Each wheel arch in a transporter's side is shut by a removable cover that lies flush, and this frame sits behind the side plate to carry it. From the arch's middle and the floor: the side plate's cut-out is 960 mm wide, open at the bottom and 572 mm high; the cover is 956 mm wide, reaches from 220 to 570 mm, weighs 7 kg and takes M6 screws at 420 mm to each side, 556 up, and at 464 mm, 248 up. Wheels and gear cases come out sideways through the arch and need a clear way 860 mm wide and 500 mm high, right down to the body's underside at 180 mm. Seventy-two are needed a year, in a place that gets road dirt.

The wheel has to come out near floor level, so the frame can't be a closed ring. It is an arch with two legs that end at 182 mm, just above the body's underside.

The clear opening is 900 wide and 542 high. Round it runs a band 39 mm wide, made up of 28 mm behind the cover, the 2 mm seam, and 9 mm that laps behind the side plate for the weld. The screws stand 14 mm from the opening's edge, in the middle of the part that the cover hides.

A thickness of 6.35 mm gives M6 a full diameter of thread, which is plenty for a 7 kg cover on four screws. The frame is S355, laser-cut flat. Its threads are cut through a jig once it is welded in, so the screw pattern matches any cover. The opening's upper corners have a 25 mm radius.

CAD program (FreeCAD, mm):

```python
"""Well frame. x = 0 is the arch's middle; y points up, and y = 0 lies 395 above the floor."""

import FreeCAD as App
import Part
from FreeCAD import Vector

belly = 180  # underside above the floor
floor_t = 6.35
opening_z, cover_lap, seam, frame_lap = (248, 542), 28, 2, 9
opening_mid, opening_h, cover_r, opening_r = sum(opening_z) / 2, opening_z[1] - opening_z[0], 6, 25
well_opening = 900
frame_t = floor_t
well_screws = [(s * u, v) for u, v in ((well_opening / 2 - 30, (opening_h + cover_lap) / 2), ((well_opening + cover_lap) / 2, -opening_h / 2)) for s in (-1, 1)]


def patch(us, vs, r):
    """A rounded plate between two pairs of coordinates."""
    box = Part.makeBox(us[1] - us[0], vs[1] - vs[0], frame_t, Vector(us[0], vs[0], 0))
    corners = [e for e in box.Edges if abs(e.Vertexes[0].Z - e.Vertexes[1].Z) > frame_t / 2]
    return box.makeFillet(r, corners)


def holes(points, d):
    """Cylinders for round holes through the frame."""
    return [Part.makeCylinder(d / 2, frame_t + 2, Vector(x, y, -1)) for x, y in points]


frame_w = cover_lap + seam + frame_lap

frame = patch((-well_opening / 2 - frame_w, well_opening / 2 + frame_w), (belly + seam - opening_mid, opening_h / 2 + frame_w), cover_r)
frame = frame.cut(patch((-well_opening / 2, well_opening / 2), (-opening_mid, opening_h / 2), opening_r))
for hole in holes(well_screws, 6):
    frame = frame.cut(hole)

result = frame
Part.show(result)
```
